Our operator sets a small hand-carried unit on the pipe to command the crawler inside. You have its body, between two end plates.

The plates take the body's ends in shallow seats whose floors are 152 mm apart. Four 8 mm tie bars run inside the body from plate to plate, on a rectangle 49 mm wide and 59 mm high about its centre. A coil along the body's length sends a field of 12 to 26 Hz out through it.

A handle stands on two 14 mm posts on the top centreline, 60 mm either side of the middle. Each post is held by an M5 cap screw driven upward from inside, with an 8.5 mm head. The unit weighs about 2 kg; allow 60 N for a jerk. It is used in rain. We need 60 a year.

A plain aluminium box, of 5052 sheet, is enough. The load is 30 N a post, and the field passes easily: at 26 Hz the skin depth is about 22 mm, against a wall of 2 mm. A mild steel body would hold the field in.

The tie bars set the section. Their outer edges are 57 × 67 mm apart; 2 mm of air and 2 mm of wall on every side give 65 × 75 mm. That is not a usual stock section, and 60 bodies a year take only about 9 m, too little for a die. So the box is made of two channels folded from 2 mm sheet, welded halfway up the sides, with the seams dressed flush to enter the seats. Its corners come out rounder than drawn, about 4 mm outside, and still clear the tie bars. The length is the 152 mm between the seats, sawn square because the plates clamp on these ends.

The top has two 5.5 mm holes, 120 mm apart, for the handle's screws. Directly below each, the floor has an 11 mm hole. The 8.5 mm screw head and its key go in through it, before the coil is fitted. Those holes need plugs against rain. The body is anodised.

The model, in CadQuery:

```python
"""Command shell."""

import cadquery as cq

CLEAR = {3: 3.4, 4: 4.5, 5: 5.5, 6: 6.6, 8: 9, 12: 13.5}
SHELL = (152, 65, 75)
SHELL_WALL = 2
HANDLE_PITCH = 120
DRIVER_HOLE = 11


def square_tube(length, width, height, wall, radius):
    bore = cq.Workplane("XY").box(length, width - 2 * wall, height - 2 * wall)
    return cq.Workplane("XY").box(length, width, height).edges("|X").fillet(radius).cut(bore)


HANDLE_HOLES = [(side * HANDLE_PITCH / 2, 0) for side in (-1, 1)]

length, width, height = SHELL
shell = (
    square_tube(length, width, height, SHELL_WALL, SHELL_WALL)
    .copyWorkplane(cq.Workplane("XY", origin=(0, 0, height / 2)))
    .pushPoints(HANDLE_HOLES)
    .hole(CLEAR[5], SHELL_WALL)
    .copyWorkplane(cq.Workplane("XY", origin=(0, 0, -height / 2 + SHELL_WALL)))
    .pushPoints(HANDLE_HOLES)
    .hole(DRIVER_HOLE, SHELL_WALL)  # way for the driver
)

result = shell
```
